The angle sensor of a servo motor sits on a round circuit board and has to look straight down the shaft's axis at a magnet. You are to design the support between that board and the motor's end cap.

Datum: the cap's floor, z = 0, and the shaft's axis.
- Cap: 25 mm bore in the floor, 3.5 mm deep; two M3 threads 23 mm out at 135 and 315°; surrounding room 56 mm across.
- Magnet: in a hub 13 mm across, turning, top at z = 5.8.
- Board: 36 mm across, 1.2 thick, underside at z = 8. It has 1.5 mm locating holes 15.9 mm out at 60 and 240°, and 2.4 mm holes at (0, ±14.8) for 2.2 x 6.5 tapping screws.

Seven wires rise beside it at about x = 22. The room reaches 110 °C. We build 30,000 a year.

Centring comes first, and it has to last at 110 °C, so the material is PPS-GF40, moulded as an open cup with 1.9 mm walls.

A plain moulded spigot in the 25 mm bore would need play. This one is 24.78 mm across and carries six small ribs that reach 0.02 mm past the bore's wall. They crush as it goes in and take up the 0.11 mm a side.

The board rests at 8 mm on the rim, two screw posts and two peg bosses. Pegs of 1.48 mm fit its locating holes, so the screws only hold it down. A lip rises 1 mm round its edge.

The cup is 38.4 mm across and stays clear of the wires. Two flat ears at 135 and 315° reach out to the M3 screws. Walls, posts and pegs all draw along the axis, so a two-plate mould parted under the floor is enough.

The part in CadQuery (millimetres):

```python
"""Encoder carrier."""

import math
import cadquery as cq

CAP_HOLE_D = 25
CARRIER_D, CARRIER_H, CARRIER_WALL, CARRIER_LIP = 38.4, 8, 1.9, 1
CRUSH_RIBS, CRUSH_RIB_D, CRUSH = 6, 1.2, 0.02  # they centre the carrier without play
BOARD_PEG_AT, BOARD_PEG_ANGLE, BOARD_PEG_D = 15.9, 60, 1.5
EAR_AT, EAR_ANGLE, EAR_D = 23, 135, 7.4
POST_AT, POST_D, POST_HOLE = 14.8, 5, 1.8
ENCODER_BOARD_D = 36
ENCODER_BOARD_T = 1.2


def turn(point, degrees):
    """A point of the XY plane, turned about the origin."""
    c, s = math.cos(math.radians(degrees)), math.sin(math.radians(degrees))
    return (point[0] * c - point[1] * s, point[0] * s + point[1] * c, *point[2:])


EARS = [turn((EAR_AT, 0), EAR_ANGLE + 180 * k) for k in range(2)]
POSTS = [(0, POST_AT), (0, -POST_AT)]
BOARD_PEGS = [turn((BOARD_PEG_AT, 0), BOARD_PEG_ANGLE + 180 * k) for k in range(2)]

outer, wall, pilot, lip = CARRIER_D / 2, CARRIER_WALL, CAP_HOLE_D / 2 - 0.11, ENCODER_BOARD_D / 2 + 0.15
carrier = (
    cq.Workplane("XZ")
    .polyline([
        (pilot - wall, -1.8), (pilot - 0.4, -1.8), (pilot, -1.4), (pilot, 0), (outer, 0),
        (outer - 0.15, CARRIER_H + CARRIER_LIP), (lip + 0.05, CARRIER_H + CARRIER_LIP),
        (lip, CARRIER_H), (outer - wall, CARRIER_H), (outer - wall - 0.1, wall), (pilot - wall + 0.1, wall)])
    .close()
    .revolve(360, (0, 0, 0), (0, 1, 0))
    .edges("%CIRCLE")
    .filter(lambda e: abs(e.radius() - (outer - wall - 0.1)) < 0.01)
    .fillet(0.8)
)

ribs = (
    cq.Workplane("XY")
    .polarArray(CAP_HOLE_D / 2 + CRUSH - CRUSH_RIB_D / 2, 0, 360, CRUSH_RIBS)
    .circle(CRUSH_RIB_D / 2)
    .extrude(-1.3)
)
ears = (
    cq.Workplane("XY")
    .polarArray(EAR_AT - 2.5, EAR_ANGLE, 360, 2)
    .slot2D(5 + EAR_D, EAR_D)
    .pushPoints(EARS)
    .circle(1.7)
    .extrude(wall)
)
posts = (
    cq.Workplane("XY", origin=(0, 0, wall))
    .pushPoints(POSTS)
    .circle(POST_D / 2 + 0.3)
    .pushPoints(BOARD_PEGS)
    .circle(BOARD_PEG_D + 0.3)
    .extrude(CARRIER_H - wall, taper=1)
)
carrier = carrier.union(ribs).union(ears).union(posts)

# Two pegs put the board's sensor on the axis; the screws only hold it down
peg = cq.Solid.makeCone(BOARD_PEG_D / 2 - 0.01, BOARD_PEG_D / 2 - 0.1, ENCODER_BOARD_T + 0.4)
carrier = carrier.union(cq.Workplane("XY", origin=(0, 0, CARRIER_H)).pushPoints(BOARD_PEGS).eachpoint(peg))
post_hole = cq.Solid.makeCone(POST_HOLE / 2 - 0.05, POST_HOLE / 2 + 0.02, CARRIER_H)
carrier = carrier.cut(cq.Workplane("XY").pushPoints(POSTS).eachpoint(post_hole))

result = carrier
```
